Owners open this pool cleaner with one nut and wet hands. The nut keeps a turning pipe in the body.

Count heights from the body's shoulder, 68 mm across, where the nut must seat. Above it stands a spout with a male thread, 61 x 3 mm and 0.9 mm deep, from 3 to 10.5 mm; it ends at 12 mm. An O-ring of 59 x 1.5 mm lies round the spout at 1.2 mm and should be squeezed, so that the nut does not shake loose. The pipe's flange lies between two washers, 46.6 to 57.7 mm across, whose top is at 19 mm. Leave them 0.5 mm of end play, whatever the hand torque. The 39 mm pipe passes through and turns. A wheel's hub begins at 31.8 mm.

The hose pulls the pipe upward with 60 N, in jerks. Sun and chlorinated water. Volume: 30,000 a year.

The end play must not depend on the hand, so the nut bottoms on the body's shoulder and its thrust face stands at 19.5 mm, 0.5 mm clear of the washer. That face is the end of an inner sleeve, 2.2 mm wide, with a groove round it, because a solid top would sink in the mould. The groove goes up to 27 mm and leaves 4 mm of PP above it; if it stopped at 25 mm, it would leave 6 mm, twice the wall, which would still sink. The scallops are shallow enough to leave 1.3 mm between them and the groove; 0.5 mm further in, they would leave only 0.8 mm.

I mould it in PP stabilised against sunlight, as plain PP turns brittle outdoors. The thread is 0.78 mm deep in contact, shallow enough to strip off the core. Two turns bear on about 295 mm², so 60 N gives 0.2 MPa.

The mouth has a plain band that presses on the O-ring. The hole for the pipe is 39.5 mm, with 0.25 mm a side. Outside, the nut is 68 mm across and 31 mm high, 0.8 mm short of the wheel. It rounds in toward the top, and eight scallops give wet fingers a hold.

The model, in build123d:

```python
"""Hand nut, built upward from the body's shoulder at z = 0.
Names that end in _S are stations along the pipe's axis, counted from a point 218 mm below that shoulder."""

import math
from build123d import *

DRAFT = 0.6
SLOPE = math.tan(math.radians(DRAFT))
TOP_S, TOP_R = 218, 34
SPOUT_S = 230
NUT_THREAD, NUT_PITCH, NUT_THREAD_S, NUT_TURNS = 61, 3, 221, 2.5
THREAD_DEPTH, THREAD_PLAY, THREAD_FLANK = 0.9, 0.12, 30
PLAY = 0.25
PIPE_FLANGE_T = 3
JOURNAL_R = 19.5
WASHER_BORE_R, WASHER_T, END_PLAY = 23.3, 2, 0.5
PIPE_FLANGE_S = SPOUT_S + WASHER_T
THRUST_S = PIPE_FLANGE_S + PIPE_FLANGE_T + WASHER_T + END_PLAY  # the nut's face; the nut seats on the body, so the swivel keeps its end play
THRUST_W = 2.2
NUT_TOP_S, NUT_TOP_R, NUT_WALL = 249, 27.5, 3
NUT_BORE_R = JOURNAL_R + PLAY
SCALLOPS, SCALLOP_R, SCALLOP_AT, SCALLOP_LEAN = 8, 7.5, (39.3, 238), 22  # they leave 1.3 mm of wall outside the sleeve's groove


def section(points, base=0):
    """Half section of a round piece from (radius, station) corners; the piece's origin lies at station base."""
    with BuildSketch(Plane.XZ) as half:
        with BuildLine():
            Polyline([(r, s - base) for r, s in points], close=True)
        make_face()
    return half.sketch


def thread_ridge(d, pitch, start, turns, loaded=0):
    """A right-hand moulded thread of major diameter d, whose male ridge starts on +y at height start.
    loaded: 0 gives the male ridge; 1 or -1 the female one, which bears on it from above or from below."""
    flank, crest = math.tan(math.radians(THREAD_FLANK)), 0.14 * pitch
    tip = d / 2 - (THREAD_DEPTH - THREAD_PLAY if loaded else 0)
    root = tip + (THREAD_DEPTH + 0.4) * (1 if loaded else -1)
    z = start + loaded * (2 * crest + (THREAD_DEPTH - THREAD_PLAY) * flank + 0.02)
    foot = crest + abs(root - tip) * flank
    with BuildPart() as ridge:
        with BuildLine() as path:
            Helix(pitch, pitch * turns, tip, center=(0, 0, z))
        sweep(section([(tip - 0.02 * loaded, z - crest), (tip + 0.02 * loaded, z + crest), (root, z + foot), (root, z - foot)]), path.line, is_frenet=True)
    return ridge.part.rotate(Axis.Z, 90)


high, skirt, face = NUT_TOP_S - TOP_S, SPOUT_S - TOP_S, THRUST_S - TOP_S
thread_r, roof = NUT_THREAD / 2 + 0.06, high - NUT_WALL
with BuildPart() as nut:
    with BuildSketch(Plane.XZ):
        with BuildLine():
            side = Line((TOP_R, 0), (TOP_R - 0.25, skirt))
            TangentArc(side @ 1, (NUT_TOP_R, high), tangent=side % 1)
            Polyline((NUT_TOP_R, high), (NUT_BORE_R + 0.5, high), (NUT_BORE_R, high - 0.5), (NUT_BORE_R + 0.05, roof),
                     # sleeve that the upper thrust washer runs on; the groove round it goes up to 1 mm under the roof, against sink marks
                     (WASHER_BORE_R - 0.8, roof), (WASHER_BORE_R, roof - 1), (WASHER_BORE_R + 0.3, face), (WASHER_BORE_R + 0.3 + THRUST_W, face),
                     (WASHER_BORE_R + 0.5 + THRUST_W, roof - 1), (NUT_TOP_R - 0.5, roof - 1), (thread_r - 1, face), (thread_r, skirt + 1), (thread_r + skirt * SLOPE, 2.1), (thread_r + 0.25, 1.8), (thread_r + 0.27, 0.6),
                     (thread_r + 0.7, 0.2), (TOP_R, 0))
        make_face()
    revolve(axis=Axis.Z)
    add(Rot(0, 0, 180) * thread_ridge(NUT_THREAD, NUT_PITCH, NUT_THREAD_S + NUT_PITCH / 2 - TOP_S, NUT_TURNS, -1))
    # finger scallops
    with BuildPart(mode=Mode.PRIVATE) as scallop:
        with Locations(Pos(SCALLOP_AT[0], 0, SCALLOP_AT[1] - TOP_S) * Rot(0, -SCALLOP_LEAN, 0)):
            Sphere(SCALLOP_R)
            Cylinder(SCALLOP_R, high, align=(Align.CENTER, Align.CENTER, Align.MIN))
    with PolarLocations(0, SCALLOPS):
        add(scallop.part, mode=Mode.SUBTRACT)

result = nut.part
```
